This box holds a dust bag, 78 × 200 × 166 mm when full, in a mains docking station. Datum: centre of the shell opening in plan, deck bosses at z 0; +x faces the fan. Millimetres.

- Deck screws, 2.9: (0, ±80).
- Shell: underside z 182, opening 100.8 × 212.8; 2.9 screws at (±30, ±111).
- Lid: locating rim 93.2 × 205.2, down to z 185; 3 mm foam under a face at z 191, squeezed by a third.
- Fan, 0.69 kg: axis y 15, z 66; ears at x 64, three 2.9 screws on radius 50, one at the top; 42 mm foam ring squeezed to 2.7.
- Hose, 25 bore, and 21.2 bag neck: y 83, z 146.
- 5 mm bag sensor: y 70, z 127.
- Room: x −65 to 80, y −124 to 118.

Vacuum reaches 15 kPa; walls may bow 2 mm. It must resist fire. Yearly need: 50,000.

Vacuum decides the walls. On a long side of about 212 × 189 mm, 15 kPa makes 600 N. A plain 3 mm wall would bow nearly 5 mm even if clamped all round. I therefore put a grid of ribs, 12.5 mm deep, on both long walls: four uprights and five level ones. With clamped edges this grid would bow about 0.5 mm, and with edges free to turn about 2 mm. The ribs stop short of the corners and the walls beyond are thin, so I estimate about 1.5 mm: within the 2 mm, but with little to spare, and still to be tested.

The box is moulded in ABS V0, with 3 mm walls that lean 0.6° so it leaves its deep mould. Slides form the ribs and side ports. Its rim stands at z 189, where it squeezes the lid's foam by 1 mm.

The fan wall carries three screw bosses, a ring for the gasket and a slotted grille. Upright ribs inside keep the bag off that grille, and low ribs lift it from the floor. A spigot takes the hose outside and the bag's neck inside. Bosses under the shell hold the top.

The model, in CadQuery:

```python
"""Bag box. The brief's datum lies at (-126, 120, 124) here; the axes point the same way."""

import math
import cadquery as cq


def polar(r, angle, at=(0, 0)):
    return at[0] + r * math.cos(math.radians(angle)), at[1] + r * math.sin(math.radians(angle))


DRAFT = 1
DEEP_DRAFT = 0.6
BOSS, PILOT, CLEAR = 6, 2.3, 3.2  # for 2.9 mm thread-forming screws
FOAM_GAP = 2.7
SKIN = 3
HIGH_Z = 309
BAG_BOX, BAG_Z, BAG_RIM, BAG_WALL = (-176, -76, 14, 226), 124, 313, 3
BAG_SCREWS, SHELL_SCREWS = [(-126, 40), (-126, 200)], [(x, y) for x in (-156, -96) for y in (9, 231)]
BAG_INLET = (203, 270)
BAG_SENSOR = (190, 251)
DUST_FAN = (135, 190)
DUST_FAN_X = -62
HOSE_D = 25
BAG_RIB, BAG_UPRIGHTS, BAG_LEVELS = 12.5, (34, 70, 106, 164), (130, 165, 215, 240, 298)
DUST_FAN_SCREWS = [polar(50, angle, DUST_FAN) for angle in (90, 210, 330)]


def across_z(z, at=(0, 0)):
    return cq.Workplane("XY", origin=(*at, z))


def across_x(x, at=(0, 0)):
    return cq.Workplane("YZ", origin=(x, *at))


def turned(profile, at):
    """A profile of (x, radius) turned about an axis along x."""
    return cq.Workplane("XY", origin=(0, *at)).polyline(profile).close().revolve(360, (0, 0, 0), (1, 0, 0))


wall, seat = BAG_BOX[1], HIGH_Z - SKIN
x0, x1, y0, y1 = BAG_BOX
length, width = x1 - x0, y1 - y0
centre = ((x0 + x1) / 2, (y0 + y1) / 2)

outline = cq.Sketch().rect(length, width).vertices().fillet(10)
box = across_z(seat, centre).placeSketch(outline).extrude(BAG_Z - seat, taper=DEEP_DRAFT)
box = box.union(across_z(seat, centre).placeSketch(outline).extrude(BAG_RIM - seat, taper=DEEP_DRAFT))

# screw lugs for the shell
webs = [(x, y + 3 if y < centre[1] else y - 3) for x, y in SHELL_SCREWS]
box = box.union(across_z(seat).pushPoints(webs).rect(2, 6).extrude(-8, taper=DEEP_DRAFT))
box = box.union(across_z(seat).pushPoints(SHELL_SCREWS).circle(BOSS / 2).extrude(-9, taper=DEEP_DRAFT))

# inlet spout
box = box.union(across_x(wall - 1.5, BAG_INLET).circle((HOSE_D + 0.25) / 2).extrude(15.5, taper=0.55))

# stiffen the long walls against the vacuum
low, high = BAG_LEVELS[0], BAG_LEVELS[-1]
uprights = [(y, (low + high) / 2) for y in BAG_UPRIGHTS]
levels = [(centre[1], z) for z in BAG_LEVELS]
for x, side in ((x0, -1), (x1, 1)):
    foot, reach = x - side * 2.2, side * (BAG_RIB + 2.2)
    box = box.union(across_x(foot).pushPoints(uprights).rect(2, high - low).extrude(reach, taper=DRAFT))
    box = box.union(across_x(foot).pushPoints(levels).rect(width - 26, 2).extrude(reach, taper=DRAFT))

# collar around the fan grille
foot, top = wall - 2, DUST_FAN_X - FOAM_GAP
slope = (top - foot) * math.tan(math.radians(DRAFT))
box = box.union(turned([(foot, 17), (foot, 21), (top, 21 - slope), (top, 17 + slope)], DUST_FAN))

# screw bosses, each with its lead-in and pilot hole
foot, top, depth = wall - 2.2, DUST_FAN_X, 8
boss_d = BOSS + 0.02 * (top - foot)
box = box.union(across_x(foot).pushPoints(DUST_FAN_SCREWS).circle(boss_d / 2).extrude(top - foot, taper=DEEP_DRAFT))
bore = [
    (top, 0),
    (top, PILOT / 2 + 0.3),
    (top - 0.3, PILOT / 2),
    (top - depth, PILOT / 2 - depth / 100),
    (top - depth, 0),
]
for at in DUST_FAN_SCREWS:
    box = box.cut(turned(bore, at))

# thick, for 15 kPa of vacuum
cavity = cq.Sketch().rect(length - 2 * BAG_WALL, width - 2 * BAG_WALL).vertices().fillet(10 - BAG_WALL)
box = box.cut(across_z(BAG_RIM, centre).placeSketch(cavity).extrude(BAG_Z + 2 - BAG_RIM, taper=DEEP_DRAFT))

floor_ribs = [(centre[0], y + 0.75) for y in (60, 120, 180)]
box = box.union(across_z(BAG_Z + 2).pushPoints(floor_ribs).rect(length - 8, 1.5).extrude(6, taper=DRAFT))

# keep the bag off the grille
guards = [(wall - 5.95, DUST_FAN[0] + y) for y in (-36, -18, 18, 36)]
box = box.union(
    across_z(BAG_Z + 2).pushPoints(guards).rect(7.1, 2.8).extrude(DUST_FAN[1] + 25 - (BAG_Z + 2), taper=0.5)
)

box = box.cut(across_z(seat).pushPoints(SHELL_SCREWS).circle(PILOT / 2).extrude(-7.8))
box = box.cut(across_z(BAG_Z).pushPoints(BAG_SCREWS).circle(CLEAR / 2).extrude(2))

# Inlet hole, sensor hole and fan grille in the wall that faces the fan.
box = box.cut(across_x(wall + 14, BAG_INLET).circle(21 / 2).extrude(-19, taper=DEEP_DRAFT))
box = box.cut(across_x(wall + 1, BAG_SENSOR).circle(5.2 / 2).extrude(-6.5, taper=DEEP_DRAFT))
for y, h in ((-11, 18), (-5.5, 27), (0, 30), (5.5, 27), (11, 18)):
    slot = cq.Sketch().rect(3.5, h).vertices().fillet(1)
    at = (DUST_FAN[0] + y, DUST_FAN[1])
    box = box.cut(across_x(wall + 1, at).placeSketch(slot).extrude(-6.5, taper=DEEP_DRAFT))

result = box
```
